Body of a mower's camera head; 50,000 a year. Datum: x from the centreline, y back from the head's front face, z up from the flat neck it stands on.

- Neck: four 2.9 mm tapping screws from below at x ±20, y 30.5 and 43.5; cables through a 14 mm hole at y 34.5.
- Lens barrels, 10 mm across: x 0 and ±39, z 17, front ends at y 1.9. Their carrier comes in from above, 3.2 mm behind its place, and slides forward on seats at x ±19.5, y 18.5, z 8, with 2.2 mm screws.
- Front window: 1.5 thick, 112.4 wide, z 1.5 to 34, flush at y 0.
- Side lights: 22 × 7.3 × 2.6, y 11.5 to 33.5, z 20 to 27.3, outer faces at x ±56.3.
- Cap: underside arched at radius 182.6, crown at z 36.6; its screw bosses end at x ±41, y 42.5, z 20.2 and are screwed from below.

Stay within x ±60, y −2 to 64. It carries nothing heavier than cameras and cap. Rain gets in; the cameras are sealed.

Everything inside arrives from above, so I make an open-topped box, injection moulded in PC-ABS with 2.2 mm walls, about 2.7 behind the window. The sides widen by 1 degree upward, and one core forms the inside. A slide forms the front, with its 1.5 mm window recess and three lens holes. The holes are 12.6 mm, which leaves 1.3 mm round each barrel for tolerance in the camera carrier.

The floor is flat over the neck and rises toward the sides. Four bosses take the neck's screws from below. Two lower ones at z 8 seat the camera carrier, so the lenses are located from the same moulding as their holes.

The cap's screws must enter from below without showing on top. I sink two pockets, 6.6 mm wide at the top, up to z 18; the 2.2 mm left above each clamps against the cap's boss. The side openings run out at the top edge, so the lights' places need no slides. The 14 mm cable hole in the floor also lets water drain.

CAD program (CadQuery, mm):

```python
"""Pod housing, drawn where it sits on the mower: the brief's y 0 is y -98.5 here, and its z 0 is z 241."""

import math
import cadquery as cq

POD_Z, POD_FACE_Y, POD_FACE_BACK, LENS_Z, LENS_PITCH = 241, -98.5, -95.8, 258, 39
POD_PLAN = [(56, -96.5, 1.5), (56, -48, 4), (49, -36, 5)]
POD_FACE = [(28, 241), (55, 249), (57.5, 258), (56, 267.5), (28, 275), (10, 276.5)]
CAP_Z, CAP_RADIUS = 280, 185
HEAD_SCREWS, CAP_SCREWS, CAMERA_SCREWS = [(20, -68), (20, -55)], [(41, -56)], [(19.5, -80)]
POD_CABLE_Y = -64
CAMERA_FOOT_Z = 249
POD_LIGHT_Y, POD_LIGHT_Z = -76, 261
LENSES_X, LENS_BORE, POD_CABLE_D = (-LENS_PITCH, 0, LENS_PITCH), 12.6, 14
POD_SEAM_Y = -56


def tan(degrees):
    return math.tan(math.radians(degrees))


def both(half):
    """The left half of an outline or pattern, and its mirror image."""
    return [*half, *[(-x, *rest) for x, *rest in reversed(half)]]


def outline(corners, inset=0, z=0):
    """A closed line of straights and corner radii, set in by inset."""
    spots = [cq.Vector(c[0], c[1], z) for c in corners]
    hand = math.copysign(1, sum(a.cross(b).z for a, b in zip(spots, spots[1:] + spots[:1])))
    bends = []
    for k, (spot, corner) in enumerate(zip(spots, corners)):
        come, go = (spot - spots[k - 1]).normalized(), (spots[(k + 1) % len(spots)] - spot).normalized()
        turn = math.atan2(come.cross(go).z, come.dot(go))
        inward = cq.Vector(0, 0, hand).cross(come + go).normalized()
        spot, convex = spot + inward * (inset / math.cos(turn / 2)), math.copysign(1, turn * hand)
        radius = max(corner[2] - convex * inset, 0.5) if len(corner) > 2 and corner[2] else 0
        leg = radius * math.tan(abs(turn) / 2)
        middle = spot + inward * (convex * radius * (1 / math.cos(turn / 2) - 1))
        bends.append((radius, spot - come * leg, middle, spot + go * leg))
    edges = []
    for (radius, start, middle, end), following in zip(bends, bends[1:] + bends[:1]):
        if radius:
            edges.append(cq.Edge.makeThreePointArc(start, middle, end))
        edges.append(cq.Edge.makeLine(end, following[1]))
    return cq.Wire.assembleEdges(edges)


def prism(corners, z0, z1, inset=0, draft=0, on="XY"):
    """An outline, set in by inset at z0, drawn out to z1; it narrows by draft degrees on the way."""
    low = outline(corners, inset, z0)
    if draft:
        high = outline(corners, inset + abs(z1 - z0) * tan(draft), z1)
        solid = cq.Solid.makeLoft([low, high], True)
    else:
        solid = cq.Solid.extrudeLinear(low, [], cq.Vector(0, 0, z1 - z0))
    return cq.Workplane(obj=solid.moved(cq.Plane.named(on).location))


def pegs(spots, d, z0, z1, draft):
    """Rounds of diameter d at z0, which narrow by draft degrees toward z1."""
    height = abs(z1 - z0)
    peg = cq.Solid.makeCone(
        d / 2, d / 2 - height * tan(draft), height, cq.Vector(0, 0, z0), cq.Vector(0, 0, math.copysign(1, z1 - z0))
    )
    return cq.Workplane("XY").pushPoints(spots).eachpoint(peg)


def cap_arc(drop):
    """All that lies under the cap's arch, lowered by drop."""
    return cq.Workplane("XZ", origin=(0, -20, CAP_Z - CAP_RADIUS)).circle(CAP_RADIUS - drop).extrude(100)


def pod_form(t):
    (x0, z0), (x1, z1) = POD_FACE[:2]
    belly = both([(x0, z0), (2 * x1 - x0, 2 * z1 - z0), (2 * x1 - x0, 300)])
    return (
        prism(both(POD_PLAN), 235, 285, t + 0.4, -1)
        .intersect(prism(belly, 30, 110, t, on="XZ"))
        .cut(pegs(both(CAP_SCREWS), 6.6 + 2 * t, 259 + t, 235, -1))
    )


def pod_window_outline():
    return both([(13, 245.5), (16, 242.5), (28, 242.5), (54, 250.2), (56.2, 258), (54.8, 266.5), (28, 273.6), (10, 275)])


def pod_light_room(side, gap):
    return (
        cq.Workplane("XY")
        .box(10, 22 + 2 * gap, 20 + 2 * gap)
        .edges("|X")
        .fillet(1.5 + gap)
        .translate((side * 55, POD_LIGHT_Y, POD_LIGHT_Z + 10))
    )


housing = (
    pod_form(0)
    .union(prism(both(POD_FACE), -POD_FACE_Y, -POD_FACE_BACK, on="XZ"))
    .cut(pod_form(2.2))
    .intersect(cap_arc(2.4))
    .cut(prism(pod_window_outline(), -POD_FACE_Y + 1, -POD_FACE_Y - 1.5, -0.1, on="XZ"))
)

lens_bores = (
    cq.Workplane("XZ", origin=(0, POD_FACE_Y, LENS_Z))
    .pushPoints([(x, 0) for x in LENSES_X])
    .circle(LENS_BORE / 2)
    .extrude(-5)
)
housing = housing.cut(lens_bores)

for side in (1, -1):
    housing = housing.cut(pod_light_room(side, 0.05))

# the seam down each side
for side in (1, -1):
    seam = cq.Workplane("XY").box(3, 1.2, 40).translate((side * (POD_PLAN[0][0] + 0.8), POD_SEAM_Y, 265))
    housing = housing.cut(seam.cut(prism(both(POD_PLAN), 235, 285, 0.9, -1)))

housing = (
    housing
    .union(pegs(both(HEAD_SCREWS), 6.4, POD_Z + 10, POD_Z + 1, -1))
    .union(pegs(both(CAMERA_SCREWS), 6.2, CAMERA_FOOT_Z, POD_Z + 1, -1))
    .cut(pegs(both(HEAD_SCREWS), 2.45, POD_Z, POD_Z + 8, 0.55))
    .cut(pegs(both(CAMERA_SCREWS), 1.8, CAMERA_FOOT_Z, POD_Z + 1.8, 0.55))
)

cap_holes = cq.Workplane("XY", origin=(0, 0, 255)).pushPoints(both(CAP_SCREWS)).circle(3.4 / 2).extrude(10)
cable_hole = cq.Workplane("XY", origin=(0, POD_CABLE_Y, POD_Z - 1)).circle(POD_CABLE_D / 2).extrude(4)
housing = housing.cut(cap_holes).cut(cable_hole)

result = housing
```
